This wall closes the opening through which a robot's batteries are changed, and carries its control panel. Datum: the rear faces of two posts, the robot's middle (y) and the rail surface (z).

- M4 threads in the posts at y ±281, z 199.5 and 383.5
- Control panel 190 x 52 mm, centred at y -25, z 358, on the wall's outer face; M4 screws ±88 and ±19 mm from its centre; the controls reach through an area of 150 x 30 mm
- Side panels end at y ±290
- Two wheels at y ±240 rise to z 145, 2 mm behind the post faces
- A deck rim hangs down to z 398, 6 mm behind the post faces
- Rubber pads on the wall steady the batteries, which are strapped down
- One for each robot, 400 a year

A fitter takes this wall off at every battery change, so it should be light and held by few screws. A flat sheet on four M4 screws does that. It is 2 mm 5052-H32, laser-cut and powder coated, with no folds.

The neighbours set the edges. The bottom at z 152 stays 7 mm above the raised wheels, which would otherwise rub on the sheet. The top at z 410 reaches 12 mm up behind the rim, so no gap shows. At y ±288.5 the sides leave 1.5 mm to the panels.

A window of 156 x 32 mm lets the controls through, so the control panel comes off alone. Its four screws go into nuts pressed into 5.4 mm holes, since 2 mm of aluminium is too thin for an M4 thread. The sheet is too soft to hold batteries; it only steadies the pads.

CAD program (FreeCAD, mm):

```python
"""Rear wall, drawn lying flat: x and y here are the brief's y and z, and the face on z = 0 lies against the posts."""

import FreeCAD as App
import Part
from FreeCAD import Vector

SIDES = (-1, 1)
CORNERS = [(a, b) for a in SIDES for b in SIDES]
CLEAR = {2.5: 2.9, 3: 3.4, 4: 4.5, 5: 5.5, 6: 6.6, 8: 9, 10: 10.5}
CLINCH = {3: (4.2, 6.3, 1.5), 4: (5.4, 7.9, 2), 5: (6.4, 8.7, 2), 6: (8.7, 11, 4)}  # hole, body, height
COVER_T = 2
PLATE_T = 6
SIDE_Y = 300  # outer face of the side plates
INNER_Y = SIDE_Y - PLATE_T
POST = 20
REAR_POST_Z, REAR_POST_TOP = 175, 408
REAR_POST_MID = (REAR_POST_Z + REAR_POST_TOP) / 2
REAR_WALL_Y, REAR_WALL_Z, REAR_WALL_TOP, REAR_SCREW_IN = 288.5, 152, 410, 3
REAR_WALL_SCREWS = [(s * (INNER_Y - POST / 2 - REAR_SCREW_IN), REAR_POST_MID + dz) for s in (-1, 1) for dz in (-92, 92)]
CONSOLE_AT, CONSOLE, CONSOLE_WINDOW = (-25, 358), (190, 52), (156, 32)  # the control panel lies on the rear wall, over a window
CONSOLE_SCREWS = [(CONSOLE_AT[0] + a * (CONSOLE[0] / 2 - 7), CONSOLE_AT[1] + b * (CONSOLE[1] / 2 - 7)) for a, b in CORNERS]


def circles(points, d):
    return [Part.makeCylinder(d / 2, COVER_T, Vector(x, y, 0)) for x, y in points]


def box_between(x0, x1, y0, y1, radius):
    box = Part.makeBox(x1 - x0, y1 - y0, COVER_T, Vector(x0, y0, 0))
    upright = [e for e in box.Edges if e.BoundBox.ZLength > COVER_T / 2]
    return box.makeFillet(radius, upright)


wall = box_between(-REAR_WALL_Y, REAR_WALL_Y, REAR_WALL_Z, REAR_WALL_TOP, 3)
window = box_between(
    CONSOLE_AT[0] - CONSOLE_WINDOW[0] / 2,
    CONSOLE_AT[0] + CONSOLE_WINDOW[0] / 2,
    CONSOLE_AT[1] - CONSOLE_WINDOW[1] / 2,
    CONSOLE_AT[1] + CONSOLE_WINDOW[1] / 2,
    5,
)
holes = circles(REAR_WALL_SCREWS, CLEAR[4]) + circles(CONSOLE_SCREWS, CLINCH[4][0])

result = wall.cut(holes + [window])
Part.show(result)
```
